- Joins a robot's roll gearbox to its forearm and turns ±200°. Datum: gearbox output face, z forward.
- Gearbox: recess Ø60 × 3.5; twelve M4 threads on Ø74, first at 15°; hole for a Ø4 pin at radius 37, 0°.
- Ball bearing 85 × 110 × 13 from z = 12 to 25; seal for Ø90 from z = 26 to 34. Both sit in a fixed ring that ends at z = 34.
- That ring's eight M4 screws, on Ø122 from 22.5°, are tightened after this part is in.
- Zero gauge with two Ø4 pins: one enters a hole in that ring's Ø140 rim at z = 26, 90°, the other a hole in this part's rim at the same angle.
- Forearm flange at z = 44: spigot Ø84 × 4, twelve M6 screws on Ø110 from 15°, Ø4 dowel at radius 55, 0°.
- Cable liner: Ø27 tube with a Ø44 collar, three M3 screws on Ø36.
- Peak loads: 127 N m torque, 612 N m bending.
- Paint and solvent reach the seal. 300 a year.

Bearing, seal and the centring fits at both ends must all run true, so this is one turned piece of C45. The Ø90 seal track is induction hardened, and then the fits are ground.

A 3 mm spigot centres it in the gearbox. Twelve long M4 screws run through the barrel, and at 5 kN each they hold 12 × 5,000 × 0.15 × 0.037 m = 333 N m by friction. The pin only sets the angle. The barrel is Ø84.2 outside and Ø62 inside; with its screw holes, the full bending load gives about 16 MPa. The weakest section is where the flange meets the barrel: between the Ø84 recess and the Ø90 seal track only a 3 mm ring is left, and the same load gives about 35 MPa there. Three times that at its sharp corners is some 106 MPa, about half of the 200 MPa or so that turned C45 bears under endless reversals. But the forearm's M6 screws pull 11.5 mm outside this ring and bend it too, which the sum leaves out, so the ring's life is not proven. The recess should be only 5 mm deep, with a Ø8 counterbore 4 mm deep for each M4 head: between the counterbores, 4 mm of steel then ties the flange to the whole barrel wall.

The front flange is Ø134 and 9 mm thick, 1 mm clear of the fixed ring. It has the forearm's M6 threads and eight Ø7.5 holes, through which a key reaches the ring's screws. Its Ø84 recess centres the forearm and hides the M4 heads. A 7 mm web at the back holds the cable liner.

The part in FreeCAD (millimetres):

```python
"""Roll shaft."""

import math

import FreeCAD as App
import Part
from FreeCAD import Vector

LEAD = 0.5  # lead-in chamfer of seats and spigots
PLAY = 0.03  # a spigot under its seat
SNUG = 0.01
CLEARANCE = {3: 3.4, 4: 4.5, 5: 5.5, 6: 6.6, 8: 9, 10: 11}
SMALL_DOWEL = (4, 8)
MARK_DEPTH = 2.5
ZERO_D = 4  # each axis has a hole in both its links; a gauge with two pins enters them only at its zero

UP, DOWN, FAR = Vector(0, 0, 1), Vector(0, 0, -1), Vector(0, 1, 0)


def polar(radius, angle):
    return radius * math.cos(math.radians(angle)), radius * math.sin(math.radians(angle))


def circle_of(count, d, start=0):
    return [polar(d / 2, start + k * 360 / count) for k in range(count)]


NOSE_BEARING = (85, 110, 13)
NOSE_SEAL = (90, 110, 8)
NOSE_X = -129
ROLL_OUT_X = -120
ROLL_OUT_SIZE, ROLL_OUT_GRIP, ROLL_OUT_POINTS = 4, 35, circle_of(12, 74, 15)
NOSE_POINTS, NOSE_ACCESS_D = circle_of(8, 122, 22.5), 7.5  # they go in last, through the roll shaft's flange
ROLL_DOWEL = (37, 0)
ROLL_RECESS_D = 60
ROLL_SLEEVE_D = 27
ROLL_SLEEVE_SIZE, ROLL_SLEEVE_POINTS = 3, circle_of(3, 36)
TUBE_SPIGOT_D = 84
SHAFT_LENGTH, SHAFT_FLANGE_R = 44, 67
TUBE_REAR_SIZE, TUBE_REAR_POINTS = 6, circle_of(12, 110, 15)
TUBE_DOWEL = (55, 0)


def hole(mouth, into, d, depth, through=False):
    """A drilled hole's tool, from just outside its mouth."""
    return Part.makeCylinder(d / 2, 0.5 + depth + 0.5 * through, mouth - into * 0.5, into)


def holes(points, z, d, depth, through=False):
    """Like holes, down from the face at that height."""
    return [hole(Vector(x, y, z), DOWN, d, depth, through) for x, y in points]


def chamfered(points):
    """The corners of an outline; a third number chamfers that corner."""
    out = []
    for before, here, after in zip(points[-1:] + points, points, points[1:] + points[:1]):
        size = here[2] if len(here) > 2 else 0
        for other in (before, after) if size else (after,):
            share = size / math.dist(here[:2], other[:2])
            out.append((here[0] + (other[0] - here[0]) * share, here[1] + (other[1] - here[1]) * share))
    return out


def turn(profile):
    """Revolves a half section (r, z); a third number chamfers that corner."""
    points = [Vector(r, 0, z) for r, z in chamfered(profile)]
    face = Part.Face(Part.makePolygon(points + points[:1]))
    return face.revolve(Vector(0, 0, 0), UP, 360)


def spigot(d, play=PLAY):
    """The radius of what slides into a seat of that diameter."""
    return (d - play) / 2


NOSE_BEARING_Z = 3
SHAFT_SEAT_Z = ROLL_OUT_X - NOSE_X + NOSE_BEARING_Z  # where the nose bearing begins
SHAFT_SHOULDER_Z, SHAFT_SEAT_R, SHAFT_WEB = SHAFT_SEAT_Z + NOSE_BEARING[2], (NOSE_BEARING[0] + SNUG) / 2, 4
SHAFT_PROFILE = [
    (ROLL_SLEEVE_D / 2, -3, LEAD),
    (spigot(ROLL_RECESS_D), -3, LEAD),
    (spigot(ROLL_RECESS_D), 0),
    (NOSE_BEARING[0] / 2 - 0.4, 0, LEAD),
    (NOSE_BEARING[0] / 2 - 0.4, SHAFT_SEAT_Z - 2),
    (SHAFT_SEAT_R, SHAFT_SEAT_Z - 1),
    (SHAFT_SEAT_R, SHAFT_SHOULDER_Z),
    (NOSE_SEAL[0] / 2, SHAFT_SHOULDER_Z, LEAD),
    (NOSE_SEAL[0] / 2, ROLL_OUT_GRIP),
    (SHAFT_FLANGE_R, ROLL_OUT_GRIP, LEAD),
    (SHAFT_FLANGE_R, SHAFT_LENGTH, 1),
    (TUBE_SPIGOT_D / 2, SHAFT_LENGTH, LEAD),
    (TUBE_SPIGOT_D / 2, ROLL_OUT_GRIP),
    (31, ROLL_OUT_GRIP, LEAD),
    (31, SHAFT_WEB),
    (ROLL_SLEEVE_D / 2, SHAFT_WEB, LEAD),
]
FLANGE = SHAFT_LENGTH - ROLL_OUT_GRIP
DOWEL_DEPTH = SMALL_DOWEL[1] / 2 + 0.8

# screw holes
cuts = holes(ROLL_OUT_POINTS, ROLL_OUT_GRIP, CLEARANCE[ROLL_OUT_SIZE], ROLL_OUT_GRIP, True)
# tube threads
cuts += holes(TUBE_REAR_POINTS, SHAFT_LENGTH, TUBE_REAR_SIZE, FLANGE, True)
# tube dowel
cuts += holes([TUBE_DOWEL], SHAFT_LENGTH, SMALL_DOWEL[0], DOWEL_DEPTH)
# pin hole
cuts.append(hole(Vector(*ROLL_DOWEL, 0), UP, SMALL_DOWEL[0], DOWEL_DEPTH))
# access holes
cuts += holes(NOSE_POINTS, SHAFT_LENGTH, NOSE_ACCESS_D, FLANGE, True)
# roll zero
cuts.append(hole(Vector(0, SHAFT_FLANGE_R, (SHAFT_LENGTH + ROLL_OUT_GRIP) / 2), -FAR, ZERO_D, MARK_DEPTH))
# sleeve threads
cuts += holes(ROLL_SLEEVE_POINTS, SHAFT_WEB, ROLL_SLEEVE_SIZE, SHAFT_WEB + 3, True)

shaft = turn(SHAFT_PROFILE).cut(cuts)

result = shaft
Part.show(result)
```
